Design the rear closure of a 10 mm bore air cylinder, which also brings in the air that extends the rod. Take a datum plane across the axis, with the barrel ahead of it. The barrel, a steel tube of 11 × 10 mm, turns in by 40° from 2.6 mm ahead of the datum, over a length of 1.2 mm; an O-ring 8 × 1 seals its bore. A soft bumper ring with a 3 mm bore, a 6.4 mm pad and a 7.2 mm foot, 0.7 mm thick, rests with its back 4 mm ahead and takes blows of up to 0.3 kN. An M5 × 0.8 fitting with a stud up to 4 mm long enters from above, 4.5 mm behind the datum. Everything must pass through a 16 mm circle. It sees 1.2 MPa at proof, 50 N sideways and damp air. Yearly need: 20,000, at low cost.

Square 6061 bar, 12 mm across flats, gives the port a flat seat without milling; turning the corners to 14 mm keeps the part inside the 16 mm circle and leaves that seat 7.2 mm wide. It is turned, drilled, tapped and anodised. The T4 temper lets a 0.45 mm lip be swaged over the turned-in tube end, which hooks onto a cone and butts on a step.

The port has 4.5 mm of full thread for the 4 mm stud. A 1.5 mm axial hole enters the port below the stud's end, so the fitting cannot shut it. A 3 mm pocket carries the air on to the bumper's bore.

The bumper's recess is 7.2 mm wide behind a 6.6 mm catch, so the foot snaps in and stays without glue. Between this recess and the O-ring's 8.4 mm groove, 0.6 mm of metal remains.

CAD program (CadQuery, mm):

```python
"""Rear cover. Origin on the axis at the shoulder; the spigot points to +x, the port to +z."""

from math import cos, radians, sin, tan
import cadquery as cq

BORE = 10
EDGE = 0.3
FINE_EDGE = 0.1
DRILL_POINT = 118
TAP_LEAD = 2.5  # pitches that a tap goes past the full thread
PORT_D, PORT_PITCH = 5, 0.8
PORT_DRILL = PORT_D - PORT_PITCH
PORT_MOUTH = 5.6
PORT_CHIP_ROOM = 1.3  # drilled below the tap's tip
TUBE_D = 11
TUBE_WALL = (TUBE_D - BORE) / 2
SEAM_ANGLE = 40
SEAM_BEND = 2.6  # from a cover's shoulder to where the tube turns in
SEAM_RUN = 1.2  # length of tube under the lip
LIP_T = 0.45
LIP_TIP, LIP_ROOT = 0.1, 1.7  # down the cone from the bend
FLANK_ANGLE, ROLLER_NOSE = 15, 0.2  # the roller's steep side, and the root that it leaves
COLLAR_D = TUBE_D  # the lip is swaged from it; its foot stays as a low ring on the shoulder
SPIGOT_L = 5.2
SPIGOT_D = BORE - 0.05  # slip fit in the tube after anodising
SPIGOT_LEAD = 0.3
GASKET_GROOVE_D, GASKET_GROOVE_W = 8.4, 1.3  # 20% squeeze, 75% fill
GASKET_GROOVE_S = SEAM_BEND + 0.5  # from the shoulder
REAR_L, REAR_FLATS, REAR_D = 9.5, 12, 14
REAR_PORT_X = 5  # from the rear face
REAR_PORT_THREAD_L = 4.5  # full thread
REAR_PORT_TAPPED_L = REAR_PORT_THREAD_L + TAP_LEAD * PORT_PITCH
REAR_PORT_DEPTH = REAR_PORT_TAPPED_L + PORT_CHIP_ROOM
POCKET_D, POCKET_DEPTH = 3, 6
LINK_D, LINK_DEPTH = 1.5, 9  # axial hole from the pocket into the port, below the fitting's stud
RECESS_D, RECESS_DEPTH = 7.2, 1.2  # flat floor without a centre boss
CATCH_D, CATCH_L = 6.6, 0.5  # lip that keeps the bumper


def on_seam(down, out):
    """(distance from the shoulder, radius) of a point so far down the seam's cone and so far out from the tube's inside."""
    a = radians(SEAM_ANGLE)
    return SEAM_BEND - down * cos(a) - out * sin(a), BORE / 2 - down * sin(a) + out * cos(a)


def on_flank(radius):
    """The point at that radius on the steep side of the rolled V groove."""
    root_s, root_r = on_seam(LIP_ROOT, TUBE_WALL + LIP_T)
    return root_s - ROLLER_NOSE - (radius - root_r) * tan(radians(FLANK_ANGLE)), radius


def rolled_lip():
    """From the tube's end face, over the lip, across the root of the V groove."""
    outside = TUBE_WALL + LIP_T
    root = on_seam(LIP_ROOT, outside)
    return [on_seam(SEAM_RUN, TUBE_WALL), on_seam(LIP_TIP, TUBE_WALL), on_seam(LIP_TIP, outside), root, on_flank(root[1])]


def spigot_outline():
    """From the spigot's end on the axis, over its lead-in, down the cone that the tube is rolled onto."""
    r = SPIGOT_D / 2
    cone_top = on_seam((BORE / 2 - r) / sin(radians(SEAM_ANGLE)), 0)
    return [(SPIGOT_L, 0), (SPIGOT_L, r - SPIGOT_LEAD * tan(radians(30))), (SPIGOT_L - SPIGOT_LEAD, r), cone_top, on_seam(SEAM_RUN, 0)]


def seam_outline():
    """Spigot, lip and collar, from the axis to the cover's shoulder."""
    return [*spigot_outline(), *rolled_lip(), on_flank(COLLAR_D / 2), (0, COLLAR_D / 2)]


def gasket_groove():
    """Half section of the O-ring's groove, with its edges broken."""
    near, far, root, top = GASKET_GROOVE_S, GASKET_GROOVE_S + GASKET_GROOVE_W, GASKET_GROOVE_D / 2, SPIGOT_D / 2
    return [(near - 2 * FINE_EDGE, top + FINE_EDGE), (near, top - FINE_EDGE), (near, root), (far, root), (far, top - FINE_EDGE), (far + 2 * FINE_EDGE, top + FINE_EDGE)]


def rear_shoulder():
    """The rear cover's shoulder falls away from the collar toward the corners, and ends in a chamfer."""
    r = REAR_D / 2 - EDGE
    s = (COLLAR_D / 2 - r) * tan(radians(FLANK_ANGLE))
    return [(s, r), (s - EDGE, r + EDGE)]


def point_length(d):
    return d / 2 / tan(radians(DRILL_POINT / 2))


def drilled(d, depth):
    """Half section of a blind hole that ends in the drill's point."""
    return [(0, 0), (0, d / 2), (depth, d / 2), (depth + point_length(d), 0)]


# turned body, spigot, lip and collar, with the O-ring's groove
body = (
    cq.Workplane("XY")
    .polyline([*seam_outline(), *rear_shoulder(), (-REAR_L, REAR_D / 2), (-REAR_L, 0)])
    .close()
    .revolve(360, (0, 0, 0), (1, 0, 0))
)
groove = cq.Workplane("XY").polyline(gasket_groove()).close().revolve(360, (0, 0, 0), (1, 0, 0))
cover = body.cut(groove)

# flats of the square bar
bar = cq.Workplane("YZ").rect(REAR_FLATS, REAR_FLATS).extrude(REAR_L, both=True)
cover = cover.intersect(bar).faces("<X").edges().chamfer(EDGE)

# bumper recess behind its catch, air pocket and axial hole
recess = [
    (0, 0),
    (0, CATCH_D / 2 + EDGE),
    (EDGE, CATCH_D / 2),
    (CATCH_L, CATCH_D / 2),
    (CATCH_L, RECESS_D / 2),
    (RECESS_DEPTH, RECESS_D / 2),
    (RECESS_DEPTH, 0),
]
bores = (
    cq.Workplane(cq.Plane(origin=(SPIGOT_L, 0, 0), xDir=(-1, 0, 0), normal=(0, 0, 1)))
    .polyline(recess)
    .close()
    .revolve(360, (0, 0, 0), (1, 0, 0))
    .polyline(drilled(POCKET_D, POCKET_DEPTH))
    .close()
    .revolve(360, (0, 0, 0), (1, 0, 0))
    .polyline(drilled(LINK_D, LINK_DEPTH))
    .close()
    .revolve(360, (0, 0, 0), (1, 0, 0))
)
cover = cover.cut(bores)

# port
port = (REAR_PORT_X - REAR_L, 0)
result = (
    cover.copyWorkplane(cq.Workplane("XY", origin=(0, 0, REAR_FLATS / 2)))
    .pushPoints([port])
    .cskHole(PORT_D, PORT_MOUTH, 90, REAR_PORT_TAPPED_L)
    .pushPoints([port])
    .hole(PORT_DRILL, REAR_PORT_DEPTH)
)
```
